On a 108 g toy quadcopter, each propeller needs something that keeps walls off its outer side. Datum: craft centre on the floor; distances run outward along the arm.
- Rotor axis at 116 mm. Blade tips sweep a radius of 68.5 mm; the blades lie between heights 65 and 74 mm.
- Seat: a flat step on the arm's end at height 50.7 mm. It runs round a raised part of 6.8 mm radius, centred at 122 mm, which is recessed to 2.4 mm radius about the screw and both holes below.
- A 1.4 x 12 mm pan-head screw, head 2.7 mm across, goes down at 130.5 mm into the arm and needs its head at height 54.7 mm. The hole below may lie 0.2 mm off along the arm.
- Two through holes, 2.3 mm across and 3.6 mm long, at 122 mm and 8.5 mm either side of the arm's line.
- Bump: the whole craft meeting a wall at 0.5 m/s.
- The whole craft must stay within 360 mm square and 85 mm high.
- 200,000 a year, replaceable by the owner.

The rim has to stand off the blades, yet hang on a root over 65 mm further in. I mould it in PP, which springs back from small knocks. The rim follows an 81.6 mm radius over 89°, 11.7 mm clear of the tips in its middle, with its ends hooked inward to 8.5 mm from them so that they don't catch.

Three spokes drop steeply from the rim and then run below the blades. They are ovals on edge, deepest at the root where bending is greatest: 4.3 mm for the middle one and 3.3 mm for the others.

A curved foot ties the spokes together. One screw holds it, in a 1.8 mm hole that takes up the 0.2 mm of offset, and two 2.4 mm pegs pressed into the 2.3 mm holes keep its inboard ends down.

The bump sets the rim's radius. With the rim 5 mm further in, at 76.6 mm, I estimate that the spokes would give 3.6 mm and touch the blades at 2.2 N, about 4 mJ, while 0.5 m/s brings 13.5 mJ. That copes with only about 0.27 m/s. At 81.6 mm the rim can give 8.6 mm before contact. The longer spokes are some 10% softer, about 0.55 N/mm, so that takes 0.55 x 8.6² / 2, or about 20 mJ. The craft is about 330 mm square, within its 360 mm.

The part in CadQuery (millimetres):

```python
"""Guard."""

import math
import cadquery as cq

ROTOR_AT = 116
DRAFT = 1
SMALL, METRIC = 1.4, 1.6
SHELL_CLEAR = 1.8  # ISO 273 coarse, for the 1.4 mm screw
WELL = {SMALL: 3, METRIC: 3.5}
LEAD_IN = 0.3  # at the mouths of bores and the ends of pegs
TIP_SCREW = 130.5
ROOT_AT, ROOT_W, ROOT_Z, ROOT_H, ROOT_BOSS = 122, 3, 50.7, 3.1, 4.4
SIDE_BOSS_H, TIP_BOSS_H = 3.6, 4.8
ROOT_R, GUARD_SEAT = TIP_SCREW - ROOT_AT, ROOT_Z + TIP_BOSS_H - 0.8
ROOT_PEG_D = 2.4
ROOT_PEG_L = 3.6
GUARD_R, GUARD_SPAN, GUARD_Z, GUARD_TILT, HOOK_R, HOOK_TURN = 81.6, 44.4, 73.7, 8, 3.6, 95  # the rim can give 8.6 before the spokes touch the blades
RIM_MID, RIM_END, RIM_H, RIM_EDGE = 2.9, 1.9, 1.9, 0.8
SIDE_SPOKE = 35.3  # where it meets the rim, seen from the rotor
SPOKE = [(0, 0), (2.4, 0.06), (3.9, 0.26), (6, 0.51), (10, 0.72), (18, 0.86), (35, 0.96), (55, 1)]  # back from the rim, share of the drop
SPOKE_WIDE = [(0, 5), (0.02, 3.4), (0.05, 1.9), (0.12, 1.9), (0.3, 2.3), (1, 2.5)]  # share of the length, width: it flares into the rim
SIDE_SPOKE_HIGH = [(0, 1.6), (0.12, 2.2), (0.3, 3), (1, 3.3)]
MIDDLE_SPOKE_HIGH = [(0, 1.6), (0.12, 2.4), (0.3, 3.5), (1, 4.3)]


def tan(degrees):
    return math.tan(math.radians(degrees))


def peg(places, d, z0, z1, taper=0):
    """A round feature at each place: d across at z0, narrowing toward z1 (a negative taper widens it)."""
    height = abs(z1 - z0)
    ends = [d / 2, d / 2 - height * tan(taper)]
    if taper:
        solid = cq.Solid.makeCone(*(ends if z1 > z0 else ends[::-1]), height)
    else:
        solid = cq.Solid.makeCylinder(d / 2, height)
    solid = solid.rotate(cq.Vector(0, 0, 0), cq.Vector(0, 0, 1), 70)
    return (
        cq.Workplane("XY", origin=(0, 0, min(z0, z1)))
        .pushPoints(places)
        .eachpoint(lambda loc: solid.moved(loc), True)
    )


def ease(rows, x):
    """A value on the smooth curve through rows of (x, value), which never overshoots them."""
    rates = [(b[1] - a[1]) / (b[0] - a[0]) for a, b in zip(rows, rows[1:])]
    slopes = [0, *(2 * p * q / (p + q) if p * q > 0 else 0 for p, q in zip(rates, rates[1:])), 0]
    k = min(max(sum(r[0] <= x for r in rows) - 1, 0), len(rows) - 2)
    (x0, a), (x1, b) = rows[k:k + 2]
    h = x1 - x0
    t = min(max((x - x0) / h, 0), 1)
    return (1 + 2 * t) * (1 - t) ** 2 * a + t * (1 - t) ** 2 * h * slopes[k] + t * t * (3 - 2 * t) * b + t * t * (t - 1) * h * slopes[k + 1]


def rim_plane():
    """The rim lies in a plane that rises outward; its origin is the rim's centre."""
    outward = cq.Vector(1, 0, tan(GUARD_TILT)).normalized()
    origin = cq.Vector(ROTOR_AT + GUARD_R, 0, GUARD_Z) - outward * GUARD_R
    return cq.Plane(origin, outward, cq.Vector(-outward.z, 0, outward.x))


def polar(r, degrees):
    return cq.Vector(r * math.cos(math.radians(degrees)), r * math.sin(math.radians(degrees)), 0)


def spoke_paths():
    """The middle spoke and both side spokes, from the rim down to the root."""
    paths = []
    middle = (0, cq.Vector(TIP_SCREW + 1.2, 0, 0), TIP_BOSS_H)
    for angle, root, boss_h in (middle, *[(side * SIDE_SPOKE, cq.Vector(ROOT_AT, side * ROOT_R, 0), SIDE_BOSS_H) for side in (1, -1)]):
        top = rim_plane().toWorldCoords(polar(GUARD_R, angle))
        inward = (root - cq.Vector(top.x, top.y, 0)).normalized()
        drop = top.z - ROOT_Z - boss_h / 2
        points = [top + inward * back - cq.Vector(0, 0, drop * share) for back, share in SPOKE]
        points.append(root + cq.Vector(0, 0, top.z - drop))
        paths.append(cq.Edge.makeSpline(points, tangents=[inward, inward], scale=False))
    return paths


def guard_rim():
    """A crescent, widest in its middle, with a hook at each end."""
    centre, across = polar(GUARD_R - HOOK_R, GUARD_SPAN), RIM_END / 2
    outer, inner = ([centre + polar(HOOK_R + side * across, GUARD_SPAN + HOOK_TURN * k / 2) for k in range(3)] for side in (1, -1))
    tip = (outer[-1] + inner[-1]) * 0.5 + polar(across, GUARD_SPAN + HOOK_TURN + 90)
    hook = [(p.x, p.y) for p in (*outer, tip, *inner[::-1])]
    points = [
        (GUARD_R + RIM_MID / 2, 0),
        *[(x, -y) for x, y in hook],
        (GUARD_R - RIM_MID / 2, 0),
        *hook[::-1],
    ]
    plan = cq.Workplane(rim_plane()).workplane(offset=-RIM_H / 2).moveTo(*hook[0])
    for middle, end in zip(points[::2], points[1::2]):
        plan = plan.threePointArc(middle, end)
    return (
        plan.close()
        .extrude(RIM_H)
        .faces(cq.selectors.ParallelDirSelector(rim_plane().zDir))
        .edges()
        .fillet(RIM_EDGE)
    )


def spoke(path, heights, steps=32):
    """Ovals on edge along the path, closest where it turns into the rim."""
    ovals = []
    for share in ((k / steps + 0.3) * k / steps / 1.3 for k in range(steps + 1)):
        along = path.tangentAt(share)
        ovals.append(
            cq.Wire.makeEllipse(
                ease(SPOKE_WIDE, share) / 2,
                ease(heights, share) / 2,
                path.positionAt(share),
                along,
                along.cross(cq.Vector(0, 0, 1)),
            )
        )
    return cq.Workplane(obj=cq.Solid.makeLoft(ovals))


pegs = [(ROOT_AT, side * ROOT_R) for side in (1, -1)]
root_out, root_in = ROOT_R + ROOT_W / 2, ROOT_R - ROOT_W / 2
guard = (
    cq.Workplane("XY", origin=(ROOT_AT, 0, ROOT_Z))
    .moveTo(0, -root_out)
    .threePointArc((root_out, 0), (0, root_out))
    .threePointArc((-ROOT_W / 2, ROOT_R), (0, root_in))
    .threePointArc((root_in, 0), (0, -root_in))
    .threePointArc((-ROOT_W / 2, -ROOT_R), (0, -root_out))
    .close()
    .extrude(ROOT_H)
    .faces(">Z")
    .edges()
    .fillet(0.8)
)
for places, high in ((pegs, SIDE_BOSS_H), ([(TIP_SCREW, 0)], TIP_BOSS_H)):
    guard = guard.union(peg(places, ROOT_BOSS, ROOT_Z, ROOT_Z + high / 2 + 0.3))
    guard = guard.union(peg(places, ROOT_BOSS, ROOT_Z + high / 2 + 0.3, ROOT_Z + high, 3))
guard = (
    guard.edges("%CIRCLE")
    .filter(lambda e: abs(e.Center().z - ROOT_Z - SIDE_BOSS_H) < 0.01)
    .fillet(0.4)
)
for path, heights in zip(spoke_paths(), (MIDDLE_SPOKE_HIGH, SIDE_SPOKE_HIGH, SIDE_SPOKE_HIGH)):
    guard = guard.union(spoke(path, heights))
guard = (
    guard.union(guard_rim())
    .union(peg(pegs, ROOT_PEG_D, ROOT_Z, ROOT_Z - ROOT_PEG_L + 2 * LEAD_IN))
    .union(peg(pegs, ROOT_PEG_D, ROOT_Z - ROOT_PEG_L + 2 * LEAD_IN, ROOT_Z - ROOT_PEG_L, 25))
)
# the screw goes down through the arm's upper shell into its lower one, and clamps all three
guard = guard.cut(peg([(TIP_SCREW, 0)], WELL[SMALL], GUARD_SEAT, ROOT_Z + TIP_BOSS_H + 1, -DRAFT))
guard = guard.cut(peg([(TIP_SCREW, 0)], SHELL_CLEAR, ROOT_Z, GUARD_SEAT))

result = guard
```
